- Half of a closing frame in a body grip trap. An identical half, turned 180° about the pivot axis, is joined to it for good.
- Datum: the pivot axis, at mid-width. When set, the striking bar's centre is 55 mm above the axis and 21.5 mm to one side. The legs are 120 mm apart between centres.
- At each side a 5.1 mm pin turns on the axis, between the two halves.
- A second, identical frame nests with this one, shifted 5.0 mm along the axis.
- A sleeve of 5.0 mm bore turns on the bar.
- Spring eyes of 18.1 mm bore encircle the legs of both frames. They run from 5 to 44 mm from the axis and must still wedge the legs together as the bars meet.
- Load: up to 200 N at mid-bar.
- Wet and muddy use, oiled between seasons.
- 120,000 a year.

The sleeve and the nesting distance allow a 4.8 mm rod, with 0.2 mm of play in each case. Under 200 N a simply supported bar sees 200 × 120 / 4 / 10.9 = 550 MPa, so the mild steel has to be hard-drawn, with a yield of about 550 MPa. The legs' hold on the bar's ends is the only margin.

A hole for the pin would be wider than the rod. Each end therefore bows over half of the pin, and two jaws together form an eye 5.5 mm across. Beyond the bow the tail laps the other jaw's knee through 35°. That gives 4.4 mm of contact for a MAG seam.

Below the bar, each leg takes a closing bend of 23 mm radius, which puts the bar ahead of the leg and leaves the spring eyes a slope to push on at the end of their run. The piece is one CNC wire bend, oiled after welding.

The part in FreeCAD (millimetres):

```python
"""Jaw."""

import FreeCAD as App
import Part
from FreeCAD import Vector
from math import acos, asin, atan2, cos, degrees, hypot, radians, sin, sqrt, tan

ROD = 4.8
JAW_WIDTH = 120
BAR_Y, BAR_Z = 21.5, 55
CORNER_R, KNEE_R = 7.5, 4.8
CLOSING_LENGTH, CLOSING_ANGLE, CLOSING_R = 16, 52, 23
SEAT_D, SEAT_TILT = 5.5, 12  # pivot eye between the bowed ends of two jaws
LAP_ANGLE = 35  # each tail follows the other jaw's knee and is welded along it


def polar(radius, angle):
    return Vector(radius * cos(radians(angle)), radius * sin(radians(angle)), 0)


def jaw_path():
    """A U whose ends each turn in at a knee, bow over half of the pivot rivet and lap round the other jaw's knee."""
    bow_r = (SEAT_D + ROD) / 2
    bow = degrees(acos((ROD / 2 + KNEE_R) / (bow_r + KNEE_R)))
    knee = Vector((bow_r + KNEE_R) * sin(radians(bow)), ROD / 2 + KNEE_R, 0)

    tilt = radians(SEAT_TILT)
    seat_plane = App.Placement(
        Vector(-JAW_WIDTH / 2, 0, 0),
        App.Rotation(
            Vector(0, cos(tilt), sin(tilt)),
            Vector(0, -sin(tilt), cos(tilt)),
            Vector(1, 0, 0),
            "ZXY",
        ),
    )
    closing = polar(CLOSING_LENGTH, CLOSING_ANGLE)
    crest = seat_plane.inverse().multVec(
        Vector(-JAW_WIDTH / 2, BAR_Y - closing.x, BAR_Z - closing.y)
    )
    leg = crest - knee
    rise = degrees(atan2(leg.y, leg.x) + asin(KNEE_R / hypot(leg.x, leg.y)))
    closing_rise = CLOSING_ANGLE - SEAT_TILT
    setback = CLOSING_R * tan(radians(rise - closing_rise) / 2)

    lap_center = Vector(-knee.x, -ROD / 2 - KNEE_R, 0)
    tail = lap_center + polar(KNEE_R + ROD, 90 + LAP_ANGLE)
    lap_end = Vector(-knee.x, ROD / 2, 0)
    far_knee = Vector(-knee.x, knee.y, 0)
    bow_start = polar(bow_r, 90 + bow)
    bow_end = polar(bow_r, 90 - bow)
    leg_start = knee + polar(KNEE_R, rise - 90)
    leg_end = crest - polar(setback, rise)
    closing_center = leg_end + polar(CLOSING_R, rise - 90)
    closing_start = crest + polar(setback, closing_rise)
    closing_end = crest + polar(CLOSING_LENGTH - CORNER_R, closing_rise)

    end = Part.Wire([
        Part.Arc(
            tail,
            lap_center + polar(KNEE_R + ROD, 90 + LAP_ANGLE / 2),
            lap_end,
        ).toShape(),
        Part.Arc(lap_end, far_knee + polar(KNEE_R, bow / 2 - 90), bow_start).toShape(),
        Part.Arc(bow_start, polar(bow_r, 90), bow_end).toShape(),
        Part.Arc(bow_end, knee + polar(KNEE_R, (rise - bow) / 2 - 90), leg_start).toShape(),
        Part.LineSegment(leg_start, leg_end).toShape(),
        Part.Arc(
            leg_end,
            closing_center + polar(CLOSING_R, (rise + closing_rise) / 2 + 90),
            closing_start,
        ).toShape(),
        Part.LineSegment(closing_start, closing_end).toShape(),
    ])
    end.Placement = seat_plane

    # the bar and its two corners lie in the plane of the closing lengths
    bar_plane = App.Placement(
        Vector(0, BAR_Y, BAR_Z), App.Rotation(Vector(1, 0, 0), CLOSING_ANGLE)
    )
    x = JAW_WIDTH / 2
    inset = CORNER_R * (1 - sqrt(0.5))
    bar_start = Vector(-x + CORNER_R, 0, 0)
    bar_end = Vector(x - CORNER_R, 0, 0)
    bar = Part.Wire([
        Part.Arc(Vector(-x, -CORNER_R, 0), Vector(-x + inset, -inset, 0), bar_start).toShape(),
        Part.LineSegment(bar_start, bar_end).toShape(),
        Part.Arc(bar_end, Vector(x - inset, -inset, 0), Vector(x, -CORNER_R, 0)).toShape(),
    ])
    bar.Placement = bar_plane

    other_end = end.translated(Vector(JAW_WIDTH, 0, 0))
    return Part.Wire(end.Edges + bar.Edges + other_end.Edges[::-1])


path = jaw_path()
d = ROD

first = path.Edges[0]
profile = Part.Circle(
    first.valueAt(first.FirstParameter), first.tangentAt(first.FirstParameter), d / 2
)
result = path.makePipeShell([Part.Wire(profile.toShape())], True, False, 1)
Part.show(result)
```
